Tray that carries one microplate from under a stack to a gripper. Datum: plate centre; x runs backwards along the travel.

- Plate: 127.76 mm across the travel, 85.48 mm along it, 14.35 mm high, 1 N. It may arrive 0.6 mm off centre.
- Guide block: top face 40 x 46 mm, centre at x 81, y 11. Four M3 threads, 15 mm apart along and 28 mm across. The plate must reach out beyond the rail's end.
- Four lift posts rise through the tray: x 33 to 43 and y 38.5 to 41.5, in all four quarters.
- Gripper tips close under the plate's long sides at y 23 to 33, both ways. They sink 2 mm below the plate's underside and open to x 49.5.
- Belt clamp below: two M3 screws at x 77 and 89, y -30.
- A 4 mm stop pin at x 102, y 34.5.
- With the tray at its rear stop, the belt's drive pulley, 13 mm across, stands at x 102, y -20. It and its shaft rise up to 2 mm above the tray's underside, so the tail must stay clear of them.
- Wiped with ethanol. 400 a year.

The plate has to hang out past the rail, so the part is a nest with a tail. The tail sits on the guide block and also takes the belt clamp and the stop pin.

I mill it from 6061, 5 mm thick: a 2.5 mm floor and a rim 2.5 mm high. The nest is 128.4 x 86.2 mm. Its rim is chamfered 1.1 mm wide at 30 degrees from upright, so a plate 0.6 mm off centre slides in.

Posts and gripper tips come up in neighbouring places, so one notch near each corner serves both. Each spans x 31 to 51 and y 21 to 46 and is open at the side, which lets the tips come in from outside.

A 42 mm wide neck joins nest and tail. With 1 N on a 58 mm overhang it bends by a few thousandths of a millimetre. Nest, outline and holes are cut in one set-up, which keeps the nest true to the block's screws. Anodising stands the ethanol.

The part in FreeCAD (millimetres):

```python
"""Carrier."""

import math
import FreeCAD as App
import Part
from FreeCAD import Vector

MGW12 = (24, 8.5, 40, 4, 4, 40, 46, 14, 28, 15, 3.6)
PRESS = 0.02  # a dowel's hole is reamed this much under
LEAD_IN = 30
RAIL_Y = 11
BLOCK_X = 81
CARRIER_T = 5
NEST_FLOOR = 2.5
NEST_W, NEST_L = 86.2, 128.4  # SBS nest
BELT_Y = -20
CLAMP_X = 83
CLAMP_Y = BELT_Y - 5.45
CLAMP_SCREWS = [(-6, -4.5), (6, -4.5)]
CARRIER_PIN = (102, 34.5)
Z = Vector(0, 0, 1)
SIDES = (-1, 1)


def outline(*corners, z=0):
    """A wire with square corners at height z; a corner's third number is its radius."""
    points = [Vector(c[0], c[1], z) for c in corners]
    bends = []
    for i, p in enumerate(points):
        r = corners[i][2] if corners[i][2:] else 0
        u = (points[i - 1] - p).normalize()
        v = (points[(i + 1) % len(points)] - p).normalize()
        bends.append((r, p + u * r, p + (u + v) * (r * (1 - math.sqrt(0.5))), p + v * r))
    edges = []
    for i, (r, start, middle, end) in enumerate(bends):
        if r:
            edges.append(Part.Arc(start, middle, end).toShape())
        edges.append(Part.LineSegment(end, bends[(i + 1) % len(bends)][1]).toShape())
    return Part.Wire(edges)


def rounded_rectangle(w, l, r, x=0, y=0, z=0):
    return outline(
        (x - w / 2, y - l / 2, r),
        (x + w / 2, y - l / 2, r),
        (x + w / 2, y + l / 2, r),
        (x - w / 2, y + l / 2, r),
        z=z,
    )


def prism(wire, height):
    return Part.Face(wire).extrude(Z * height)


def grid(dx, dy, x=0, y=0):
    return [(x + i * dx / 2, y + j * dy / 2) for i in SIDES for j in SIDES]


def holes(points, d, depth):
    return [Part.makeCylinder(d / 2, depth, Vector(x, y, 0)) for x, y in points]


def lead_in(width):
    """The chamfer at the mouth of the nest."""
    depth = width / math.tan(math.radians(LEAD_IN))
    return Part.makeLoft([
        rounded_rectangle(NEST_W, NEST_L, 1.6, z=CARRIER_T - depth),
        rounded_rectangle(NEST_W + 2 * width, NEST_L + 2 * width, 1.6 + width, z=CARRIER_T),
    ], True, True)


CARRIER_SCREWS = grid(MGW12[9], MGW12[8], BLOCK_X, RAIL_Y)
CLAMP_HOLES = [(CLAMP_X + x, CLAMP_Y + y) for x, y in CLAMP_SCREWS]

carrier = prism(rounded_rectangle(NEST_W + 6, NEST_L + 6, 2), CARRIER_T)
arm = outline((0, -21), (58, -21, 3.5), (58, -35, 3), (94, -35, 3), (94, -9, 3.5), (107, -9, 3), (107, 39, 3), (58, 39, 3), (58, 21, 3.5), (0, 21))
carrier = carrier.fuse(prism(arm, CARRIER_T)).removeSplitter()

carrier = carrier.cut(prism(rounded_rectangle(NEST_W, NEST_L, 1.6, z=NEST_FLOOR), CARRIER_T))
carrier = carrier.cut(lead_in(1.1))

for x, y in grid(82, 67):  # ways for the lift posts and the fingertips
    carrier = carrier.cut(prism(rounded_rectangle(20, 25, 3.5, x, y), CARRIER_T))

drills = holes(CARRIER_SCREWS + CLAMP_HOLES + [(0, -36), (0, 36)], 3.4, CARRIER_T)
drills += holes([CARRIER_PIN], 4 - PRESS, CARRIER_T)
for drill in drills:
    carrier = carrier.cut(drill)

result = carrier.removeSplitter()
Part.show(result)
```
